Please design the last gear of the drive, the one that turns the wheel axle. Positions are from the axle's inner end.

The axle is 2.97 mm in diameter, with a straight knurl 3.2 mm across from 22.9 to 28.9 mm. The gear is pushed on from the inner end. A loose gear ends at 21.5 mm, and a bronze bush flange, 9 mm across, starts at 30.3 mm. The output gear must pass outward thrust to that flange.

It is driven by a pinion of 13 teeth, module 0.5, 20°, shift +0.25, on an axis 11.5 mm away. The pinion's teeth reach from 21.0 to 27.8 mm. Beyond 28.2 mm, ribs and screw bosses leave only 4.7 mm of radius free.

With the wheel held, the torque is 0.19 N m. The drive reduces 33:13 at this stage. We build 600 a year, and the gear runs in grease.

The held wheel decides this gear. At the 8.25 mm pitch radius, 0.19 N m is 23 N, so I make the toothed face 6 mm wide, all of it under the pinion. The ratio and centre distance give 33 teeth with a shift of −0.25.

Past the teeth the gear narrows to a 7 mm hub, which clears the ribs and bosses and ends 0.1 mm from the bush flange. That end face is the thrust face. The whole gear is 8.6 mm long and covers the full knurl, with 1.3 mm to spare at each end.

The bore is reamed to 3.1 mm, so the 3.2 mm knurl bites in. The torque then shears the acetal at 190 / 1.55 = 123 N over 58 mm², about 2 MPa, and no pin or cross hole is needed. A chamfer at the hub end leads the gear on to the knurl.

Acetal bar is turned and hobbed, which keeps the teeth true to the reamed bore.

CAD program (build123d, mm):

```python
"""Output gear. z = 0 is its toothed end, 21.6 mm from the axle's inner end; z runs outward, to the bush flange."""

import math
from functools import cache
from build123d import *

MODULE = 0.5
WHEEL_TEETH = 33
SHIFT = 0.25
PRESSURE_ANGLE = 20
BACKLASH = 0.08
ROOT_R = 0.18
GEAR_BORE = 3.1
OUTPUT_GEAR_L = 8.6
OUTPUT_FACE = 6
OUTPUT_HUB_D = 7
SHAFT_CHAMFER = 0.3
UP = (Align.CENTER, Align.CENTER, Align.MIN)
DOWN = (Align.CENTER, Align.CENTER, Align.MAX)


@cache
def gear_outline(teeth, shift):
    """Involute spur teeth; one points along +x."""
    angle = math.radians(PRESSURE_ANGLE)
    pitch = MODULE * teeth / 2
    base, tip, root = pitch * math.cos(angle), pitch + MODULE * (1 + shift), pitch - MODULE * (1.25 - shift)
    thickness = MODULE * (math.pi / 2 + 2 * shift * math.tan(angle)) - BACKLASH / 2
    involute = lambda a: math.tan(a) - a
    half = lambda r: thickness / (2 * pitch) + involute(angle) - involute(math.acos(min(base / r, 1)))
    polar = lambda r, a: (r * math.cos(a), r * math.sin(a))
    flank, step = (base, (2 * base + tip) / 3, tip), 2 * math.pi / teeth
    foot, toe = math.sqrt(root * (root + 2 * ROOT_R)), half(root) + math.asin(ROOT_R / (root + ROOT_R))  # the ends of the root's fillet
    with BuildSketch() as outline:
        with BuildLine():
            for middle in (k * step for k in range(teeth)):
                for side in (-1, 1):
                    RadiusArc(polar(root, middle + side * toe), polar(foot, middle + side * half(foot)), -side * ROOT_R)
                    Line(*[polar(r, middle + side * half(r)) for r in (foot, base)])
                    ThreePointArc(*[polar(r, middle + side * half(r)) for r in flank])
                ThreePointArc(*[polar(tip, middle + side * half(tip)) for side in (-1, 0, 1)])
                ThreePointArc(*[polar(root, middle + a) for a in (toe, step / 2, step - toe)])
        make_face()
    return outline.sketch


with BuildPart() as gear:
    extrude(gear_outline(WHEEL_TEETH, -SHIFT), amount=OUTPUT_FACE)
    Cylinder(OUTPUT_HUB_D / 2, OUTPUT_GEAR_L, align=UP)
    Cylinder(GEAR_BORE / 2, OUTPUT_GEAR_L, align=UP, mode=Mode.SUBTRACT)  # reamed; the shaft's knurl bites into it
    with Locations((0, 0, OUTPUT_GEAR_L)):
        Cone(GEAR_BORE / 2, GEAR_BORE / 2 + SHAFT_CHAMFER, SHAFT_CHAMFER, align=DOWN, mode=Mode.SUBTRACT)

result = gear.part
```
